Under a robot's wrist, a window gives access to the plugs of the last motor. It needs a cover that also brings the cable in.

- Seat: a flat 52 × 48 mm face, 35.5 mm below the bend axis, centred 14 mm in front of it. The window is 36 × 32 mm.
- Four M3 threads at ±20 mm lengthways and ±18 mm across from the seat's centre.
- The cable arrives from the front through an M12 × 1.5 gland with a 15 mm hexagon, held by a 17 mm nut inside. In front of the seat the wrist body rises 3.5 mm past the seat's plane, under the gland.
- The wrist bends 120° each way past a fork whose floor is 74 mm from the bend axis. From 11 mm below the axis downward, the middle of the floor falls away in a scoop 26 to 30 mm wide, which is 96 mm back from the axis at the fork's underside. The cover and its gland must clear the fork.
- Room inside for a turn of slack, so that the cover can be lifted off its plugs.
- Dust to IP50; flame-retardant; 1,000 a year.

The cover is a small deep box with screw seats, which suits moulding in flame-retardant ABS with a 2.5 mm wall and 1° of draft.

It measures 50 × 46 mm at the rim and is 26 mm high. With 5 mm rounded edges its farthest corner swings at about 71 mm from the bend axis, inside the fork's 74. The gland stands 24 mm out in front and swings at about 83 mm, so it needs the scoop in the fork's floor, which it passes with about 3 mm to spare. The four M3 heads sit in scallops that open outward, on 3 mm seats, so the mould opens straight with no slides. The rim is plain, so it is bedded on liquid gasket to keep the dust out.

The gland's height is tight. Its hexagon is 8.7 mm from centre to corner and must pass the 3.5 mm rise, so the hole can't be lower than 12.2 mm; I put it at 12.5 mm. The nut then still fits under the roof, with one of its flats facing up. I drill this 12.3 mm hole after moulding, square to the drafted wall, which saves a side core.

CAD program (CadQuery, mm):

```python
"""Wrist hood, drawn upside down: the origin is the seat's centre, the rim lies on z = 0, Z points down from the wrist and X to the front."""

import math
import cadquery as cq

CLEAR = {3: 3.4, 4: 4.5, 5: 5.5, 6: 6.6, 8: 9, 12: 14}
HEAD = {3: 5.5, 4: 7, 5: 8.5, 6: 10, 8: 13, 12: 18}
GLAND_THREAD = (12, 1.5, 7)
HOOD_L = 50
HOOD_W = 46
HOOD_H = 26
HOOD_WAY = 12.5
COVER_WALL = 2.5
COVER_SEAT = 3
COVER_DRAFT = 1
HOOD_SPOTS = [(20, -18), (20, 18), (-20, 18), (-20, -18)]

screw = 3
radius = 7
edge = 5
scallop = HEAD[screw] + 1.5


def rounded(width, height, radius):
    return cq.Sketch().rect(width, height).vertices().fillet(radius)


def tongue(x, y, width, z=0, length=24):
    """The room over a screw, open outward and wider towards the top."""
    return (
        cq.Workplane("XY")
        .placeSketch(rounded(length, width, width / 2 - 0.2))
        .extrude(HOOD_H, taper=-1)
        .translate(((length - width) / 2, 0, 0))
        .rotate((0, 0, 0), (0, 0, 1), math.degrees(math.atan2(y, x)))
        .translate((x, y, z))
    )


outside = (
    cq.Workplane("XY")
    .placeSketch(rounded(HOOD_L, HOOD_W, radius))
    .extrude(HOOD_H, taper=COVER_DRAFT)
    .faces(">Z")
    .edges()
    .fillet(edge)
)
room = (
    cq.Workplane("XY")
    .placeSketch(rounded(HOOD_L - 2 * COVER_WALL, HOOD_W - 2 * COVER_WALL, radius - COVER_WALL))
    .extrude(HOOD_H - COVER_WALL, taper=COVER_DRAFT)
    .faces(">Z")
    .edges()
    .fillet(edge - COVER_WALL)
)
for x, y in HOOD_SPOTS:
    outside = outside.cut(tongue(x, y, scallop, COVER_SEAT))
    room = room.cut(tongue(x, y, scallop + 4))

screw_holes = cq.Workplane("XY").pushPoints(HOOD_SPOTS).circle(CLEAR[screw] / 2).extrude(COVER_SEAT)

# The gland's port stands square to the drafted front wall
draft = math.radians(COVER_DRAFT)
port_plane = cq.Plane(
    origin=(HOOD_L / 2 - HOOD_WAY * math.sin(draft), 0, HOOD_WAY * math.cos(draft)),
    xDir=(0, 1, 0),
    normal=(math.cos(draft), 0, math.sin(draft)),
)
port = cq.Workplane(port_plane).circle((GLAND_THREAD[0] + 0.3) / 2).extrude(-(COVER_WALL + 5))

result = outside.cut(room).cut(screw_holes).cut(port)
```
